- Joins a long carrier bar to the carriage of an electric slide. The bar brings stacks of blanks to a lift. 30 a year, one per machine.
- Carriage top: 130 mm along the travel, 116 mm across, with four M6 threads, 13 mm deep, on 100 x 70 mm about its middle.
- Bar: steel tube, 20 mm wide and 60 mm high, welded along the middle of this part. It overhangs one end by 758 mm.
- Load: about 18 kg of full stacks, centred 470 mm from the carriage's middle along the bar and 40 mm to one side of it, and 2 kg of bar. Together about 90 N m along the bar and 7 N m across it, about the carriage's middle.
- The bar must come off the slide for repair.
- Indoors, under a spray booth's floor; coated after welding.

The bar can't be screwed down directly, since it is only 20 mm wide and the threads are 70 mm apart. A flat plate under it solves that: 130 x 100 x 8 mm, as long as the carriage, so the bar gets 130 mm of weld on each side.

Four 6.6 mm holes take M6 x 20 screws, which leaves 12 mm in the 13 mm threads. Their heads are 20 mm clear of the bar, so a key goes straight down.

The overhang tries to lift the far end. About the carriage's edge its moment is 90 - 20 x 9.81 x 0.065 = 77 N m, and the far pair of screws works at 115 mm, so each takes 77 / 0.115 / 2 = 335 N. The 7 N m across the bar pulls on the two screws away from the stacks, 85 mm from the plate's other edge, and adds 7 / 0.085 / 2 = 41 N. Between bar and screw, 25 mm apart, about 40 mm of the plate's length carries these 376 N, and bends at only 376 x 25 / (40 x 8² / 6) = 22 MPa.

It is S235, so that it welds to the bar, and laser cut with its holes. No machining is needed.

The part in build123d (millimetres):

```python
"""Comb foot, the plate under the bar. Its origin is a corner of the face that lies on the carriage, with x along the travel; the carriage's middle is at (65, 50)."""

import math
from build123d import *

X, Y, Z = Vector(1, 0, 0), Vector(0, 1, 0), Vector(0, 0, 1)
CUT = Mode.SUBTRACT


def corners(w, h, x=0, y=0):
    return [(x + i * w / 2, y + j * h / 2) for i, j in ((1, 1), (-1, 1), (-1, -1), (1, -1))]


CLEARANCE = {3: 3.4, 4: 4.5, 5: 5.5, 6: 6.6, 8: 9.0, 10: 11.0, 12: 13.5, 16: 17.5}
SWITCH = (60, 24, 11)
TUBES, SHEETS, MESHES = {}, {}, {}
CAGE_Z = 50
CAGE_H = 2000
CAGE_TOP = CAGE_Z + CAGE_H
FILLER_Z = 160
SHEETS.update({"Floor tab": (110, 60, 6, 0), "Door stop": (300, 37, 5, 0), "Cage filler": (130, CAGE_TOP - FILLER_Z, 2, 75)})
STAND_W = 580
STAND_D = 620
STAND_SHELF = 105
SHEETS.update({"Stand plate": (STAND_W, STAND_D, 20, 0), "Stand foot": (110, 60, 12, 0), "Stand bracket": (60, STAND_SHELF + 8, 4, 50)})
LEFT, MIDDLE, RIGHT, FRONT, SIDE_POST, REAR = 1330, 2330, 3460, 630, 1930, 2980  # where the machine frame's tubes of 60 begin
SILL_TOP = 150
LOW_ROOF = 2050
ROOF = 2170
SKIN = 2
FACE_Y = 600
CABINET_W = 1160
CABINET_BACK = 930
PAN = 30
DECK_AT = (1540, 1000)
FLOOR_Z = 960
FOOT_PLATE = 20
TAB = (60, 80, 6)
POST_CAP = 8
CHAIN_PITCH = 38.1
SPROCKET_TEETH = 20
STATION = 5 * CHAIN_PITCH
SPROCKET_R = CHAIN_PITCH / 2 / math.sin(math.pi / SPROCKET_TEETH)
LOOP = (7 * STATION, 8 * STATION)
TAKE_UP_AT = (DECK_AT[0], 2635)
FLOOR_SLOT = 24
SPIN_ARM = 110
BOOTH_LEFT = 1500
BOOTH_REAR = 1295
OVEN_FRONT = 1960
LINER_GAP = 4
WALL_Z = FLOOR_Z + SKIN
TRAY_Y, FLOOR_Y = FRONT + 62, CABINET_BACK + 60 + LINER_GAP
BOOTH_RETURN_X = LEFT + 60 + LINER_GAP  # the primer booth's side is folded out to the corner post
LINER_RIGHT, LINER_REAR, WALL_H, LOW_WALL_H = RIGHT - LINER_GAP, REAR - LINER_GAP, ROOF - WALL_Z - LINER_GAP, LOW_ROOF - WALL_Z - LINER_GAP
WOOL = 50
OVEN_RIGHT = 3300
OVEN_TOP = 1400
OVEN_Y = OVEN_FRONT + SKIN + WOOL
OVEN_W, OVEN_D, OVEN_H = OVEN_RIGHT - BOOTH_LEFT, LINER_REAR - OVEN_Y, OVEN_TOP - WALL_Z
REAR_WINDOW = (900, 860)
COVER_MARGIN = 25
PANEL_W = 683
PANEL_TAB = (40, 120, 6)
SHEETS.update({
    "Foot plate": (60, 60, FOOT_PLATE, 0), "Deck": (1735, TAKE_UP_AT[1] - 5 - DECK_AT[1], 6, 0), "Take-up deck": (1735, 250, 6, 0), "Take-up lug": (40, 40, 12, 0), "Pot shelf": (360, 780, 3, 70),
    "Post tab": (*TAB, 0), "Post cap": (40, 40, POST_CAP, 0), "Nut plate": (124, 124, 10, 0), "Spin plate": (SPIN_ARM + 75, 100, 6, 0), "Panel tab": (*PANEL_TAB, 0), "Gun plate": (215, 50, 6, 0), "Guard bracket": (50, 135, 6, 0),
    "Outer floor": (LINER_RIGHT - BOOTH_LEFT, LINER_REAR - FLOOR_Y, SKIN, 0), "Inner floor": (LOOP[0] + 2 * SPROCKET_R - FLOOR_SLOT, LOOP[1] + 2 * SPROCKET_R - FLOOR_SLOT, SKIN, 0),
    "Drip tray": (MIDDLE - LINER_GAP - BOOTH_LEFT, FLOOR_Y - TRAY_Y, SKIN, 25),
    "Booth wall": (LINER_RIGHT - BOOTH_LEFT, WALL_H, SKIN, 0), "Oven wall": (LINER_RIGHT - BOOTH_LEFT, WALL_H, SKIN, 0), "Booth side": (BOOTH_REAR - TRAY_Y - 2 * SKIN, WALL_H, SKIN, BOOTH_LEFT + SKIN - BOOTH_RETURN_X),
    "Tunnel wall": (BOOTH_REAR - FLOOR_Y, LOW_WALL_H, SKIN, 0), "Plenum side": (OVEN_FRONT - BOOTH_REAR - SKIN, WALL_H, SKIN, 0), "Booth lip": (OVEN_FRONT - BOOTH_REAR - SKIN, 25, SKIN, 0),
    "Filter wall": (OVEN_FRONT - BOOTH_REAR - SKIN, LOW_WALL_H, SKIN, 0), "Oven front": (OVEN_W, OVEN_H, SKIN, 0), "Oven back": (OVEN_W, OVEN_H, SKIN, 0), "Oven side": (OVEN_D - 2 * SKIN, OVEN_H, SKIN, 0),
    "Nozzle sheet": (OVEN_W - 2 * SKIN, OVEN_D - 2 * SKIN, SKIN, 0), "Oven lid": (OVEN_W, OVEN_D, SKIN, 0), "Rear cover": (REAR_WINDOW[0] + 2 * COVER_MARGIN, REAR_WINDOW[1] + 2 * COVER_MARGIN, SKIN, 0),
    "Valve panel": (REAR - SIDE_POST, LOW_ROOF - SILL_TOP, SKIN, 0), "Actuator pad": (*SWITCH[:2], 10, 0),
    "Side panel": (REAR - SIDE_POST, LOW_ROOF - SILL_TOP, SKIN, 0), "Rear panel": (RIGHT + 60 - LEFT, LOW_ROOF - SILL_TOP, SKIN, 0), "Side fascia": (SIDE_POST + 60 - FRONT, 230, SKIN, 0),
    "Fascia": (MIDDLE + 60 - LEFT, 95, SKIN, PAN), "Roof": (MIDDLE + 60 - LEFT, REAR + 60 - FRONT, SKIN, 0), "Low roof": (RIGHT - MIDDLE, REAR + 60 - CABINET_BACK, SKIN, 0),
    "Booth door": (961, 1903, SKIN, PAN), "Cabinet shell": (CABINET_W, LOW_ROOF - SILL_TOP - 2 * SKIN, SKIN, CABINET_BACK - FACE_Y - PAN), "Cabinet top": (CABINET_W, CABINET_BACK - FACE_Y - PAN, SKIN, 0),
    "Cabinet floor": (CABINET_W, CABINET_BACK - FACE_Y - PAN, SKIN, 0), "Operator panel": (PANEL_W, LOW_ROOF - SILL_TOP, SKIN, PAN),
    "Cabinet door": (CABINET_W - PANEL_W - 4, LOW_ROOF - SILL_TOP - 6, SKIN, PAN - 3), "Mounting plate": (1000, 1700, SKIN, 22)})
HOOD_W = 360
HOOD_L = 920
HOOD_EAVE = 158
HOOD_H = 308
FLAP_AT = (-165, 6)
SHEETS.update({"Hood side": (HOOD_L, HOOD_H, SKIN, 0), "Hood flap": (HOOD_W / 2 - SKIN - FLAP_AT[0], HOOD_EAVE - 2 * FLAP_AT[1], SKIN, 0)})
MAGAZINE_CARRIAGE = (130, 116, 65)
COMB_SCREWS = corners(100, 70)
COMB_TOOTH = (40, 70, 8)
TABLE = (750, 300, 400)
SHEETS.update({"Lift foot plate": (290, 300, 12, 0), "Lift top plate": (290, 260, 12, 0), "Lift carriage": (250, 182, 12, 0), "Table top": (*TABLE[:2], 6, 0), "Tray": (520, 400, SKIN, 70),
               "Magazine pad": (60, 160, 15, 0), "Comb foot": (MAGAZINE_CARRIAGE[0], 100, 8, 0), "Comb tooth": (*COMB_TOOTH, 0)})


def block(x0, x1, y0, y1, z0, z1, mode=Mode.ADD, at=Location()):
    with Locations(at * Pos(x0, y0, z0)):
        Box(x1 - x0, y1 - y0, z1 - z0, align=Align.MIN, mode=mode)


def rod(d, z0, z1, mode=Mode.ADD, at=Location(), points=((0, 0),)):
    with Locations(*(at * Pos(x, y, (z0 + z1) / 2) for x, y in points)):
        Cylinder(d / 2, abs(z1 - z0), mode=mode)


def pad(w, h, r, z0, z1, mode=Mode.ADD, at=Location()):
    with BuildSketch(Plane(at * Pos(0, 0, z0))) as outline:
        RectangleRounded(w, h, r)
    extrude(outline.sketch, z1 - z0, mode=mode)


def sheet(name, flanges=""):
    """A sheet from the origin, with flanges turned up on its left, right, bottom and top edges."""
    width, height, t, depth = SHEETS[name]
    x0, x1, y0, y1 = 2 * t * ("l" in flanges), width - 2 * t * ("r" in flanges), 2 * t * ("b" in flanges), height - 2 * t * ("t" in flanges)
    block(x0, x1, y0, y1, 0, t)
    edges = {"l": ((x0, y1), -X, y1 - y0), "r": ((x1, y0), X, y1 - y0), "b": ((x0, y0), -Y, x1 - x0), "t": ((x1, y1), Y, x1 - x0)}
    gap = t if len(flanges) > 2 else 0
    for side in flanges:
        (x, y), out, length = edges[side]
        with BuildSketch(Plane(Vector(x, y) + Z.cross(out) * gap, out, out.cross(Z))) as section:
            with BuildLine():
                RadiusArc((0, 0), (2 * t, 2 * t), -2 * t)
                Polyline((2 * t, 2 * t), (2 * t, depth), (t, depth), (t, 2 * t))
                RadiusArc((t, 2 * t), (0, t), t)
                Line((0, t), (0, 0))
            make_face()
        extrude(section.sketch, length - 2 * gap, dir=Z.cross(out))


def panel(name, flanges="", windows=(), holes=()):
    """windows: (x, y, width, height, corner radius); holes: (diameter, points)."""
    t = SHEETS[name][2]
    with BuildPart() as part:
        sheet(name, flanges)
        for x, y, width, height, corner in windows:
            pad(width, height, corner, 0, t, CUT, Pos(x, y))
        for d, points in holes:
            rod(d, 0, t, CUT, points=points)
    return part.part


width, depth = SHEETS["Comb foot"][:2]

result = panel("Comb foot", holes=[(CLEARANCE[6], [(x + width / 2, y + depth / 2) for x, y in COMB_SCREWS])])
```
